A gantry loader's carriage runs along the front of a welded steel box beam. This part gives the upper guide rail and the drive rack a true base on the beam's 8 mm wall. Heights are from the beam's centreline.
- Rail: 2,100 long, 23 wide, centred at 75; 35 M6 screws every 60, the first 40 from its left end.
- Rack: 24 square, 2,000 long, back at 50, teeth down, its middle 17 left of the rail's; 16 M6 screws every 125 at height 42, and one 6 mm dowel 951.75 right of the rail's middle.
- Both stand on one plane, 8 off the beam's face.
- The rail's blocks are 48 wide and pass 5.5 above that plane.
- Loads: 2,250 N down on the rail; when drive and brake stop the carriage together, 3,850 N along the rack and 1,490 N pushing the rack up.
- The wall has a clearance hole behind every screw and behind the dowel.
- 120 a year.

Rail and rack must be parallel or the mesh changes along the stroke, so one strip carries both. It is S235 flat bar, because it is welded to the beam. Welding pulls it out of true, so the seats are milled and tapped after welding and stress relief.

The two loads point at each other: the weight pushes the rail down and the teeth push the rack up. A single rib between them, 13.5 mm wide from height 50 to 63.5, is the shoulder for both, and the screws needn't locate anything. It stands 4 mm over the seats, which leaves 1.5 mm under the passing blocks.

The strip is 60 mm wide: 24.5 mm of seat for the rail and 22 mm for the rack, enough to back it past the tooth roots. At the seats it is 8 mm thick, so M6 has 8 mm of thread without using the tube wall. The dowel hole fixes the rack lengthwise. It is drawn finished, but is reamed together with the rack's own pin hole once the rack is screwed down against the rib, which already sets its height.

The part in CadQuery (millimetres):

```python
"""Upper seat."""

import cadquery as cq


def grid(us, vs):
    return [(u, v) for u in us for v in vs]


def row(first, pitch, count):
    return [first + k * pitch for k in range(count)]


X_GUIDE_W, X_GUIDE_LENGTH = 23, 2100
X_GUIDE_FIRST, X_GUIDE_PITCH, X_GUIDE_COUNT = 40, 60, 35
RACK_HOLE = 8
RACK_PITCH = 125
RACK_DOWEL = 6
X_RACK_L = 2000
GAUGE, RACK_V, X_RACK_AT = 150, 50, -17
SEAT = 8
SEAT_SHOULDER = 4
UPPER_SEAT = 60
SEAT_EDGE = 88
UPPER_V = SEAT_EDGE - UPPER_SEAT / 2


def shifted(spots, by):
    return [(u + by[0], v + by[1]) for u, v in spots]


def rail_holes():
    return row(X_GUIDE_FIRST - X_GUIDE_LENGTH / 2, X_GUIDE_PITCH, X_GUIDE_COUNT)


def rack_holes(length):
    return row((RACK_PITCH - length) / 2, RACK_PITCH, length // RACK_PITCH)


def rack_dowel(length):
    """A rack's back lies on the shoulder of its seat, so one dowel fixes it."""
    return length / 2 - RACK_PITCH / 4


UPPER_TAPS = grid(rail_holes(), [GAUGE / 2]) + grid([X_RACK_AT + u for u in rack_holes(X_RACK_L)], [RACK_V - RACK_HOLE])
X_RACK_PINS = [(X_RACK_AT + rack_dowel(X_RACK_L), RACK_V - RACK_HOLE)]


def make_upper_seat():
    """The rib between its two seats is the shoulder of both the upper rail and the rack.
    The origin is the middle of the strip's back, on the beam's face and 58 above the beam's centreline; y is up, and z points away from the beam."""
    rib = cq.Workplane("XY", origin=(0, RACK_V - UPPER_V, 0)).box(
        X_GUIDE_LENGTH, (GAUGE - X_GUIDE_W) / 2 - RACK_V, SEAT + SEAT_SHOULDER, centered=(True, False, False)
    )
    seat_face = cq.Workplane("XY", origin=(0, 0, SEAT))
    return (
        cq.Workplane("XY")
        .box(X_GUIDE_LENGTH, UPPER_SEAT, SEAT, centered=(True, True, False))
        .union(rib)
        .copyWorkplane(seat_face)
        .pushPoints(shifted(UPPER_TAPS, (0, -UPPER_V)))
        .hole(6, SEAT)
        .copyWorkplane(seat_face)
        .pushPoints(shifted(X_RACK_PINS, (0, -UPPER_V)))
        .hole(RACK_DOWEL, SEAT)
    )


result = make_upper_seat()
```
